- Where a robot hand's tendons leave the forearm's chassis they enter conduits. This piece stops the conduits and lets the tendons through.
- Datum: middle of the chassis' end face. Its two channels, each 8 x 36 mm, lie between a 4 mm web and 3 mm walls.
- 44 tendons of 1 mm, in conduits 1.6 mm across of steel wire 0.18 mm thick, rise at x = ±4.3 and ±8.2 mm. Their lanes are at y = ±2.55, ±4, ±5.45 and ±6.9; at ±1.1 on the -x side only; and at ±8.5 (outer x) and ±14.5 (inner x). They may be led aside by 1 mm.
- Four tendons of 1.2 mm, in 2 mm conduits, at (±6.4, ±16.2).
- Tendons arrive up to 10° off square, and slide.
- Above lies a soft sheet, 1 mm thick, in the same pocket: 24.1 x 37.5 mm and 3.3 mm deep.
- Thrust: up to 510 N from one conduit, 7.5 kN in all.
- 5,000 a year.

The lanes are 1.45 mm apart and the conduits 1.6 mm across, so sockets straight above them would run into each other. I shift neighbours by 0.95 mm to opposite sides. Their centres are then 2.4 mm apart, with 0.75 mm of metal between the sockets. The four at y = ±14.5 also move to ±14, clear of the 2 mm conduits. With the full 0.95 mm that would lead them 1.07 mm aside, 0.07 mm too far, so these four shift sideways by only 0.85 mm. That leads them 0.99 mm aside, and leaves 0.69 mm of metal beside the 2 mm conduits' sockets.

The plate is 23.6 x 37 mm, so it rests on both walls and the web and spans only one channel at a time. Half the thrust over 8 mm bends the 2.5 mm plate. Nearly all of it comes down on the middle 19 mm, where a row of six sockets leaves 9 mm of metal: 3750 N x 8 mm / 8, over 9.4 mm³, is roughly 400 MPa, with no help counted from the plate's ends. A conduit's wire presses on 0.8 mm² of its shoulder, so 510 N make about 640 MPa there. That and the sliding tendons call for hardened steel, 17-4PH, which yields at about 1000 MPa. With 48 stepped holes, metal injection moulding is the sensible way, as pins from both mould plates form them all.

Each socket goes half-way down to a shoulder. Below it the hole opens in a flare of 2.5 tendon diameters through 24°, so that a slanting tendon meets no edge. Block and sheet together are 3.5 mm high, and the pocket squeezes the sheet by 0.2.

The part in CadQuery (millimetres):

```python
"""Conduit block. It takes the thrust of all conduits, and lies on the chassis' walls and web, so that it spans one channel only."""

import math
import cadquery as cq

SIDES = (1, -1)
DRAFT = 1
TENDON, WRIST_TENDON = 1, 1.2  # coated, heat-stretched braid of creep-free UHMWPE (DM20) that breaks at 1700 and 2400 N
CONDUIT = 1.6
WRIST_CONDUIT = 2
FLARE = 2.5  # radius over which a tendon leaves its hole, in its own diameters
CONDUIT_TURN = 24  # degrees through which this flare turns
WRIST_LANE = (6.4, 16.2)
CONDUIT_BLOCK = (23.6, 37, 2.5)
STAGGER = 0.95
FINGER_WINCH_RADIUS = 3
STRANDS = (4.8, 8.7)  # from a hand motor's face to its two tendons
CHASSIS = (26, 48)
COLUMN, ROWS = 11.5, [47, *(116 + 23 * k for k in range(5))]
LANES = [1.1 + 1.45 * k for k in range(5)]
LAST_LANE = 14  # the top row's outer tendons keep clear of the wrist's
LAST_STAGGER = 0.85  # theirs is less, as they are led aside in y too: by 1 mm at most in all


def polar(r, degrees):
    return r * math.cos(math.radians(degrees)), r * math.sin(math.radians(degrees))


def conduit_seat(deep, shoulder, flare, conduit=CONDUIT, cord=TENDON):
    """A socket with a shoulder on which a conduit stops, and a hole for its tendon that flares like a trumpet, through that angle."""
    socket, hole, radius = conduit / 2 + 0.02, cord / 2 + 0.06, FLARE * cord
    throat = polar(radius, flare)[1]
    bell = [(hole + radius - c, throat - s) for c, s in (polar(radius, turn) for turn in (0, flare / 2, flare))]
    return (
        cq.Workplane("XZ")
        .moveTo(0, 0)
        .lineTo(0, deep)
        .lineTo(socket, deep)
        .lineTo(socket, deep - shoulder)
        .lineTo(hole, deep - shoulder)
        .lineTo(*bell[0])
        .threePointArc(bell[1], bell[2])
        .close()
        .revolve(360, (0, 0), (0, 1))
    )


CORNERS = [(a, b) for a in SIDES for b in SIDES]


def strand(side, k):
    """(x, distance from the middle) at which one of its two tendons leaves a hand motor's winch."""
    return side * (CHASSIS[0] / 2 - STRANDS[k]), COLUMN + (2 * k - 1) * FINGER_WINCH_RADIUS


def block_hole(side, column, row, k):
    """A tendon's hole in the conduit block: over its lane, and staggered against its neighbours."""
    x, y = strand(side, k)
    aside = LAST_STAGGER if row == len(LANES) and y > LAST_LANE else STAGGER
    return x + column * (-1) ** row * aside, column * (LANES[row] if row < len(LANES) else min(y, LAST_LANE))


SLOTS = [(side, column, row) for row in range(len(ROWS)) for side in SIDES for column in SIDES if row or side < 0]  # places of the 22 hand motors
TENDON_HOLES = [block_hole(*slot, k) for slot in SLOTS for k in range(2)]
WRIST_HOLES = [(a * WRIST_LANE[0], b * WRIST_LANE[1]) for a, b in CORNERS]

wide, long, thick = CONDUIT_BLOCK
outline = cq.Sketch().rect(wide, long).vertices().fillet(1)
block = cq.Workplane("XY").placeSketch(outline).extrude(thick, taper=DRAFT)
for holes, *sizes in ((TENDON_HOLES, CONDUIT, TENDON), (WRIST_HOLES, WRIST_CONDUIT, WRIST_TENDON)):
    seat = conduit_seat(thick, thick / 2, CONDUIT_TURN, *sizes).val()
    block = block.cut(cq.Workplane("XY").pushPoints(holes).eachpoint(lambda place: seat.moved(place)))

result = block
```
